Each laser tube lies in two cradles whose height is set by hand. This part stands on the tube shelf and guides one cradle. Datum: centre of the base, on the shelf; x across the tube, z up.

- Two 6 mm steel pins at x = ±19 and an M6 threaded rod at x = 0 hang 30 mm below the cradle.
- The cradle's underside must travel from z = 31 to z = 49.
- A wheel, 22 mm across and 6 mm thick, runs on the rod as a nut. It lifts the cradle and must be reached by finger from both faces.
- Once set, the height must be locked from one face.
- The shelf takes two M5 bolts.
- Load: 25 N downward, half of a 5 kg tube.
- Indoors; 1,200 a year.

The two pins must slide without rocking, so their bores are reamed in the same set-up that cuts the ears. The base is milled from 14 mm 6061-T6 plate.

The body is 68 mm wide and 30 mm high, just below the cradle's lowest place. The bores are 6.1 mm and run right through, so the pins can sink. At the top of the travel they still reach down to z = 19, which leaves 11 mm guided.

A window 28 mm wide and 6.4 mm high holds the wheel, with 0.4 mm of play in height. The wheel stands 4 mm out of each face of the plate, enough for a fingertip.

Two M4 threads at z = 23.5 meet the pins from one face. That is 4.5 mm above the pins' ends at full height, so the locks always grip. Ears 5 mm thick take the shelf bolts, 82 mm apart.

CAD program (build123d, mm):

```python
"""Support base."""

import math
from typing import NamedTuple
from build123d import *

COARSE = {3: 0.5, 4: 0.7, 5: 0.8, 6: 1.0}
CLEAR = {3: 3.4, 4: 4.5, 5: 5.5, 6: 6.6}
CAP_HEAD = {3: (5.5, 2.5), 4: (7, 3), 5: (8.5, 4)}  # ISO 4762: head, key
LEAD_IN = 0.5
SUPPORT_L, SUPPORT_BODY, SUPPORT_T, SUPPORT_H, SUPPORT_EAR = 96, 68, 14, 30, 5
WHEEL_H = 17
WINDOW_W = 28
WINDOW_H = 6.4
PIN_D = 6
PIN_SPAN = 38
UP = (0, 0, 1)
FRONT = (0, -1, 0)
ON, UNDER = (Align.CENTER, Align.CENTER, Align.MIN), (Align.CENTER, Align.CENTER, Align.MAX)


def grid(xs, ys, zs):
    return [(x, y, z) for x in xs for y in ys for z in zs]


def pair(span):
    return (-span / 2, span / 2)


def at(point, way=UP, x=None):
    """A place whose z points along way."""
    return Plane(point, x_dir=x, z_dir=way).location


class Holes(NamedTuple):
    """Equal holes: their mouths, the way these look, and the diameter over depth."""

    mouths: list
    way: tuple
    d: float
    depth: float
    pitch: float = 0  # of its thread
    blind: bool = False
    fit: bool = False  # reamed or bored, with a lead-in
    counterbore: tuple = ()  # diameter, depth

    @property
    def core(self):
        return round(self.d - self.pitch, 2)

    @property
    def drilled(self):
        return self.depth + 2 * self.pitch * self.blind

    def places(self, sunk=0):
        """Where the screws' heads bear."""
        return [at(mouth, self.way) * Pos(0, 0, -sunk - (self.counterbore[1] if self.counterbore else 0)) for mouth in self.mouths]


def tapped(mouths, way, d, depth, blind=False, pitch=None):
    return Holes(mouths, way, d, depth, pitch or COARSE[d], blind)


def clearance(mouths, way, screw, depth, sunk=0):
    return Holes(mouths, way, CLEAR[screw], depth, counterbore=(math.floor(CAP_HEAD[screw][0] + 1.5), sunk) if sunk else ())


def cut(*patterns):
    """Takes the holes out of the piece that is being built."""
    for holes in patterns:
        mouths = [at(mouth, holes.way) for mouth in holes.mouths]
        with Locations(*[m * Pos(0, 0, -holes.depth) for m in mouths]):
            Cylinder(holes.d / 2, holes.depth + (0 if holes.fit else 0.5), align=ON, mode=Mode.SUBTRACT)
        with Locations(*mouths):
            if holes.drilled > holes.depth:
                Cylinder(holes.core / 2, holes.drilled, align=UNDER, mode=Mode.SUBTRACT)
            if holes.counterbore:
                Cylinder(holes.counterbore[0] / 2, holes.counterbore[1], align=UNDER, mode=Mode.SUBTRACT)
            if holes.fit:
                Cone(holes.d / 2, holes.d / 2 + LEAD_IN, LEAD_IN, align=UNDER, mode=Mode.SUBTRACT)


def block(xs, ys, zs, mode=Mode.ADD):
    """A box between two values on each axis."""
    with Locations((sum(xs) / 2, sum(ys) / 2, sum(zs) / 2)):
        Box(abs(xs[1] - xs[0]), abs(ys[1] - ys[0]), abs(zs[1] - zs[0]), mode=mode)


def outline(corners, plane=Plane.XY):
    """A sketch through corners; a third value rounds that corner."""
    with BuildSketch(plane) as sketch:
        Polygon(*[c[:2] for c in corners], align=None)
        for x, y, radius in (c for c in corners if len(c) == 3):
            fillet(sketch.vertices().sort_by_distance((x, y, 0))[0], radius)
    return sketch.sketch


SUPPORT_PINS = Holes(grid(pair(PIN_SPAN), [0], [SUPPORT_H]), UP, PIN_D + 0.1, SUPPORT_H, fit=True)
SUPPORT_ROD = clearance([(0, 0, SUPPORT_H)], UP, 6, SUPPORT_H)
SUPPORT_BENCH_HOLES = clearance(grid(pair((SUPPORT_L + SUPPORT_BODY) / 2), [0], [SUPPORT_EAR]), UP, 5, SUPPORT_EAR)
SUPPORT_LOCKS = tapped(grid(pair(PIN_SPAN), [-SUPPORT_T / 2], [23.5]), FRONT, 4, SUPPORT_T / 2 - 1.5)
WINDOW_OUTLINE = [(x * WINDOW_W / 2, WHEEL_H + z * WINDOW_H, 2.5) for x, z in ((-1, 0), (1, 0), (1, 1), (-1, 1))]

with BuildPart() as base:
    block(pair(SUPPORT_L), pair(SUPPORT_T), (0, SUPPORT_EAR))
    block(pair(SUPPORT_BODY), pair(SUPPORT_T), (0, SUPPORT_H))
    extrude(outline(WINDOW_OUTLINE, Plane.XZ), SUPPORT_T, both=True, mode=Mode.SUBTRACT)
    cut(SUPPORT_PINS, SUPPORT_ROD, SUPPORT_BENCH_HOLES, SUPPORT_LOCKS)

result = base.part
```
